- 1,000 a year, for the clutch lever on a cutting tractor's panel.
- Job: gives the lever a definite click at "engaged" and at "free", and takes the wear that would otherwise mark the soft aluminium panel.
- Datum: axis of the clutch shaft, 8 mm across; 0 degrees is the engaged position.
- Lever: swings from 0 to 115 degrees, its underside 2 mm above the panel. A sprung 2.5 mm ball in it, at 30 mm radius, presses down with up to 14 N.
- Lever stops: two M4 screws into the body, at 36 mm radius, at -12.8 and 127.8 degrees.
- Room on the panel: 50 mm radius, but only 18 mm from the axis toward -90 degrees, where a label begins.
- Outdoors, with grit and sparks.

A steel ball rolling over grit needs a hard track, and there are only 2 mm under the lever. I use 1 mm stainless spring steel 301, which is hard as supplied and needs no coating outdoors. It leaves 1 mm below the lever. Laser cutting suits the hard strip and needs no tool.

Two 2 mm holes at 30 mm radius, at 0 and 115 degrees, are the detents. A 2.5 mm ball sinks 0.5 mm into such a hole. That gives a clear click, yet the ball does not reach the panel beneath.

The plate is a sector of 44 mm radius, which leaves almost 6 mm of metal outside the stop screws' 4.3 mm holes. Those two screws also hold it down, so it needs no fastening of its own and cannot turn. Around the shaft it narrows to 11 mm radius with a 9 mm hole, and its edge stays about 2.5 mm short of the label.

The model, in OpenSCAD:

```openscad
// Quadrant.

$fn = 96;

CLUTCH_SWING = 115;
QUADRANT_R = 44;
QUADRANT_T = 1;
LEVER_W = 9;
DETENT_R = 30;
DETENT_HOLE = 2;
LEVER_STOP_R = 36;
LEVER_STOP_ASIDE = asin((LEVER_W / 2 + 3.5) / LEVER_STOP_R);
LEVER_STOPS = [for (a = [-LEVER_STOP_ASIDE, CLUTCH_SWING + LEVER_STOP_ASIDE]) polar(LEVER_STOP_R, a)];

function polar(radius, degrees) = radius * [cos(degrees), sin(degrees)];

function arc(radius, from, to) = [for (i = [0:$fn]) polar(radius, from + (to - from) * i / $fn)];

// A flat outline with round holes [x, y, d].
module pierced(holes) {
    difference() {
        children();
        for (h = holes)
            translate([h[0], h[1]])
                circle(d = h[2]);
    }
}

// About the clutch shaft. The two lever stops hold it down.
module quadrant_flat() {
    first = -LEVER_STOP_ASIDE - 8;
    last = CLUTCH_SWING + LEVER_STOP_ASIDE + 8;
    stops = [for (p = LEVER_STOPS) [p[0], p[1], 4.3]];
    detents = [for (a = [0, CLUTCH_SWING]) [polar(DETENT_R, a)[0], polar(DETENT_R, a)[1], DETENT_HOLE]];

    pierced(concat([[0, 0, 9]], stops, detents))
        offset(r = 3)
            offset(delta = -3)
                polygon(concat(
                    arc(QUADRANT_R, first, last),
                    arc(11, last + 75, first - 75 + 360)
                ));
}

linear_extrude(QUADRANT_T)
    quadrant_flat();
```
